- The middle of a slim suction tool. It houses an ejector that makes vacuum from 5 bar air, lets the exhaust out and leads the vacuum down.
- Datum: tool axis, the cap's lower face (z 0). The cap is 26.5 mm across, with a steel spigot 16.06 mm wide and 4.5 mm long.
- The ejector is 6 mm across and comes down through the cap to z −7.5. It sucks at z −5 and blows out at its lower end. An O-ring seals it at z −6.5.
- At z −40 a nose joins on, with the same spigot and diameter.
- A label 12 mm wide needs a flat place.
- Insertion force through the tool: 150 N. The tool is swung fast, so it should be light.
- 200 a year.

Nearly everything lies on one axis, so the body is turned: 26.5 mm across, 40 mm long, in aluminium for low mass.

Each end has a 16 mm recess, 5.5 mm deep, for a 4.5 mm spigot. The millimetre left over is a chamber. At the top the ejector sucks from it, and two 3 mm ducts, 6 mm off the axis, join it to the lower one.

The spigots press in with 0.06 mm. If the body took all of that, it would see about 0.06 / 16 × 72,000 = 270 MPa, the yield of 6061. 7075-T6 has ample margin.

Below the ejector's 6 mm seat, a 4 mm bore meets a 4 mm cross hole that lets the exhaust out. The cross hole runs between the ducts with 2.5 mm of wall. Eight blind 1.6 mm holes ring its mouth. They point at the axis, so the drill starts square. A 12 × 16 mm flat takes the label.

The model, in FreeCAD:

```python
"""Vacuum body. The ejector blows out through the cross hole, whose ring of small holes is blind; two ducts lead the vacuum down.
Here z = 0 lies 12 mm above the cap's lower face, so the body reaches from z = -12 down to -52."""

import math
import FreeCAD as App
import Part
from FreeCAD import Vector

DRILL_POINT = 140


class VACUUM:
    d = 26.5
    top = -12
    low = -52
    flower_z = -22.5
    flower = (4, 10, 1.6)
    flower_deep = 3
    label = (12, -36)


class VACUUM_INSIDE:
    spigot = (16, 4.5)
    recess = 5.5
    seat = -19.5
    ejector = (6, 10)
    outlet = 4
    duct = (6, 3)


UP = Vector(0, 0, 1)
MINUS_Y = Vector(0, -1, 0)
CLEAR = 1  # how far a hole's tool stands out of the face it starts from


def tan(degrees):
    return math.tan(math.radians(degrees))


def polar(r, degrees):
    return r * math.cos(math.radians(degrees)), r * math.sin(math.radians(degrees))


def ring(d, count):
    """Evenly spaced spots on a circle."""
    return [polar(d / 2, 360 * k / count) for k in range(count)]


def half_section(points):
    """Half of a turned section through (r, z), or (r, z, chamfer)."""
    corners = []
    for before, here, after in zip(points[-1:] + points[:-1], points, points[1:] + points[:1]):
        at = Vector(here[0], 0, here[1])
        if len(here) == 3:
            for other in (before, after):
                along = Vector(other[0], 0, other[1]) - at
                corners.append(at + along.normalize() * here[2])
        else:
            corners.append(at)
    return Part.Face(Part.makePolygon(corners + corners[:1]))


def drilled(spot, way, d, depth, blind=False):
    """The room of a hole that opens toward way, ending flat or in the drill's point."""
    hole = Part.makeCylinder(d / 2, depth + CLEAR, spot + way * CLEAR, way * -1)
    if blind:
        tip = d / 2 / tan(DRILL_POINT / 2)
        hole = hole.fuse(Part.makeCone(d / 2, 0, tip, spot - way * depth, way * -1))
    return hole


def label_y():
    return -math.sqrt(VACUUM.d ** 2 - VACUUM.label[0] ** 2) / 2


v, inside = VACUUM, VACUUM_INSIDE
r, seat, outlet, ejector = v.d / 2, inside.spigot[0] / 2, inside.outlet / 2, inside.ejector[0] / 2
top, low = v.top - inside.recess, v.low + inside.recess

body = half_section([(r, v.top), (r, v.low), (seat, v.low, 0.4), (seat, low), (0, low), (0, v.flower_z + 0.5), (outlet, v.flower_z + 0.5),
                     (outlet, inside.seat), (ejector, inside.seat), (ejector, top, 0.2), (seat, top), (seat, v.top, 0.4)]).revolve(Vector(0, 0, 0), UP, 360)

for x in (-inside.duct[0], inside.duct[0]):
    body = body.cut(drilled(Vector(x, 0, top), UP, inside.duct[1], top - low))
body = body.cut(drilled(Vector(0, -r, v.flower_z), MINUS_Y, v.flower[0], v.d + CLEAR))
for x, z in ring(v.flower[1], 8):  # each runs toward the axis, so that it starts square to the skin
    y = -math.sqrt(r ** 2 - x ** 2)
    body = body.cut(drilled(Vector(x, y, v.flower_z + z), Vector(x / r, y / r, 0), v.flower[2], v.flower_deep, blind=True))
body = body.cut(Part.makeBox(v.d, v.d, v.label[1] - v.low, Vector(-r, label_y() - v.d, v.low)))

result = body.removeSplitter()
Part.show(result)
```
